- Task: pull cooling air up through a brushless motor, using the rotor's own rotation.
- Datum: the flat top of the rotor's bell, 46 mm across, on the motor's axis.
- Air comes out of eight 7 mm holes in the bell, on a 15.5 mm radius.
- A boss of 20 mm rises 8 mm from the bell. The propeller's carrier is screwed down on it, and reaches out to both sides as a bar 14 mm wide.
- The blades fold across the top, so stay below 9.5 mm.
- Up to 8,880 rpm. Half of the motors turn clockwise, half anticlockwise.
- Outdoors, -10 to 40 °C, above warm windings.
- 18,000 a year.

The air has to leave sideways, because the propeller's carrier sits on top. So this is a radial fan: a disc of 43 mm with twelve vanes below it that reach down to the bell. They turn with the bell and its eight holes, and throw the air outward. The vanes are straight and radial, so one part serves both directions.

The carrier holds it without a screw of its own. The hub slips over the boss with a 20.2 mm bore, and its seat lies at 7.8 mm, 0.2 mm below the top of the boss. Two keys rise 1.4 mm from the seat beside the 14 mm bar, 14.4 mm apart, and make the fan turn with it. At 9.2 mm they stay under the blades.

A seat level with the boss doesn't work, because a moulded height of 8 mm varies by about 0.1 mm. A low hub leaves the fan loose. A high one keeps the carrier off the boss, and the propeller's screws then clamp on nylon, which creeps and lets them slacken. So the seat lies lower, and a crush rib, 0.4 mm high and 0.5 mm wide, runs across it under each side of the bar. The ribs stand 0.2 mm above the boss, and the screws flatten them until the carrier lands on the boss. With the scatter, the ribs are pressed by 0.1 to 0.3 mm, and the seat stays at least 0.1 mm clear of the carrier.

The rim runs at 0.0215 x 930 = 20 m/s. Glass-filled PA6 is light and stiff enough for that, and stands the heat of the windings. The 1 mm vanes have draft and come straight out of the mould.

The model, in CadQuery:

```python
"""Motor fan."""

import math
import cadquery as cq

DRAFT = 1
BELL_TOP = 26.5
BOSS_D = 20
BOSS_TOP = 34.5
FAN_D, FAN_H, FAN_VANES = 43, 6.5, 12
SEAT_DROP, RIB_H, RIB_W = 0.2, 0.4, 0.5


def make_fan():
    """z = 0 lies on the bell. The carrier presses on the hub's crush ribs, between two keys."""
    disc, hub, bore = FAN_H - 1.2, BOSS_TOP - BELL_TOP, BOSS_D / 2 + 0.1
    seat = hub - SEAT_DROP
    piece = (
        cq.Workplane("XZ")
        .moveTo(bore, 0)
        .lineTo(bore + 1.5, 0)
        .lineTo(bore + 1.5, disc)
        .lineTo(FAN_D / 2, disc)
        .lineTo(FAN_D / 2, FAN_H - 0.6)
        .tangentArcPoint((-0.6, 0.6))
        .lineTo(bore + 1.5, FAN_H)
        .lineTo(bore + 1.5, hub + 1.2)
        .lineTo(bore + 0.1, hub + 1.2)
        .close()
        .revolve(360, (0, 0, 0), (0, 1, 0))
    )
    piece = piece.cut(cq.Workplane("XY", origin=(0, 0, seat)).rect(30, 14.4).extrude(hub + 2 - seat))

    # The carrier flattens these ribs until it lands on the boss
    for s in (1, -1):
        rib = (
            cq.Workplane("XY", origin=(s * (bore + 0.8), 0, seat))
            .rect(1.2, RIB_W)
            .extrude(RIB_H, taper=DRAFT)
        )
        piece = piece.union(rib)

    x0, x1 = bore + 1, FAN_D / 2 - 0.3
    narrowing = 2 * disc * math.tan(math.radians(DRAFT))
    vane = (
        cq.Workplane("XY", origin=((x0 + x1) / 2, 0, 0))
        .rect(x1 - x0 - narrowing, 1 - narrowing)
        .workplane(offset=disc)
        .rect(x1 - x0, 1)
        .loft(ruled=True)
    )
    for i in range(FAN_VANES):
        piece = piece.union(vane.rotate((0, 0, 0), (0, 0, 1), i * 360 / FAN_VANES))
    return piece


result = make_fan()
```
